Background: the lower goods compartment of a hotel delivery robot needs a washable inside and a front frame that hides the structure around it. Datum: the middle of the compartment's front lower edge.

- It holds a loose spill tray, 268 wide, 280 deep and 14 high, with goods up to 190 high and 5 kg on it.
- Four M4 screws hold it from the front, 171 each side, at heights 10 and 220.
- Behind the front, a foam strip 260 x 20 x 6 on a shelf at height 0 supports it, 197 back.
- A metal strip along the front edge is held by two 2.9 mm tapping screws, 100 each side, 9 below the datum.
- The front must be closed from 14 below to 316 above, and 176 each side.
- Room behind: 326 wide, 310 deep; a door drive begins at height 267. On each side a screw head stands 2.2 into this width, 77 back at height 197.
- Food spills and cleaning agents. 2,000 a year.

Polypropylene stands up to food and cleaners and moulds in one piece, so tub and front frame are a single injection moulding with 2.5 mm walls.

The opening is 320 x 235 and the bay 300 deep. Two degrees of draft all round let the deep core out. At the back the bay is still about 299 wide and 214 high, which clears tray and goods. The floor rises 10 mm toward the back, so a spill runs to the front. Corners of 20 mm at the mouth, which the draft narrows to 9.5 mm at the back, and 6 mm round the back wall, wipe clean.

Outside, the tub is 325 wide at its mouth, inside the 326 available. At the two screw heads, 77 back, it has narrowed to 319.6 and passes them with about 1 mm a side. It presses the foam from 6 to about 4.4 mm, so the shelf carries about three quarters of the goods' weight and the four front screws the rest.

The front flange is 352 x 330. Two short bosses behind it give the strip's screws more thread than a 2.5 mm wall could.

CAD program (build123d, mm):

```python
"""Lower liner."""

import math
from build123d import *

DRAFT = 0.6
BOSS_D, PILOT_D, PILOT_DEPTH = 6.5, 2.4, 9.5  # for ST2.9 screws
BODY_Z, BODY_TOP = 249, 1005
BODY_MID = (BODY_Z + BODY_TOP) / 2
CLEAR = {3: 3.4, 4: 4.5, 5: 5.5, 6: 6.6, 8: 9}
FRAME_X = 166
POST_FACE_X = 5
BAY_W, BAY_DEPTH, BAY_R, BAY_WALL, BAY_DRAFT = 320, 300, 20, 2.5, 2
LOWER_BAY = (300, 235)
LOWER_FASCIA = (286, 616)
FASCIA_W = 352
LINER_SCREW_ZS = (-317, -107, 107, 317)
SILL_SCREWS = [(-100, -9), (100, -9)]


def front(y, z=0):
    """A plane that faces -y; its sketch has x to the right and height upward from z."""
    return Plane((0, y, z), (1, 0, 0), (0, -1, 0))


def oblongs(plane, points, w, h, r):
    with BuildSketch(plane) as sketch:
        with Locations(*points):
            RectangleRounded(w, h, r) if r else Rectangle(w, h)
    return sketch.sketch


def cones(plane, points, d, length, draft):
    """Bosses or core pins that stand on the plane and widen by the draft."""
    wide = d / 2 + length * math.tan(math.radians(draft))
    return [Solid.make_cone(d / 2, wide, length, Plane(plane.from_local_coords(p), plane.x_dir, plane.z_dir)) for p in points]


def bay_room(bay, grow):
    """A bay's hollow from its mouth at y = 0, with the sill at z = 0; grow gives the liner's outside."""
    with BuildPart() as room:
        mouth = Plane((0, 0, bay[1] / 2), (-1, 0, 0), (0, 1, 0))
        extrude(oblongs(mouth, [(0, 0)], BAY_W + 2 * grow, bay[1] + 2 * grow, BAY_R + grow), amount=BAY_DEPTH + grow, taper=BAY_DRAFT)
        fillet(room.faces().sort_by(Axis.Y)[-1].edges(), 6 + grow)
    return room.part


def liner_screws(bay):
    return [(side * (FRAME_X + POST_FACE_X), BODY_MID + z) for side in (-1, 1) for z in LINER_SCREW_ZS if bay[0] < BODY_MID + z < sum(bay)]


bay = LOWER_BAY
fascia = LOWER_FASCIA

face = Plane((0, 0, -bay[0]), (-1, 0, 0), (0, 1, 0))
with BuildPart() as tub:
    add(bay_room(bay, BAY_WALL))
    extrude(oblongs(face, [(0, sum(fascia) / 2)], FASCIA_W, fascia[1] - fascia[0], 3), amount=BAY_WALL, taper=2)
    add(bay_room(bay, 0), mode=Mode.SUBTRACT)
    add(cones(face, liner_screws(bay), CLEAR[4], BAY_WALL, 2), mode=Mode.SUBTRACT)
    add(cones(front(PILOT_DEPTH), SILL_SCREWS, BOSS_D - 0.5, PILOT_DEPTH - 1, 1))
    add(cones(front(PILOT_DEPTH), SILL_SCREWS, PILOT_D, PILOT_DEPTH, -DRAFT), mode=Mode.SUBTRACT)

result = tub.part
```
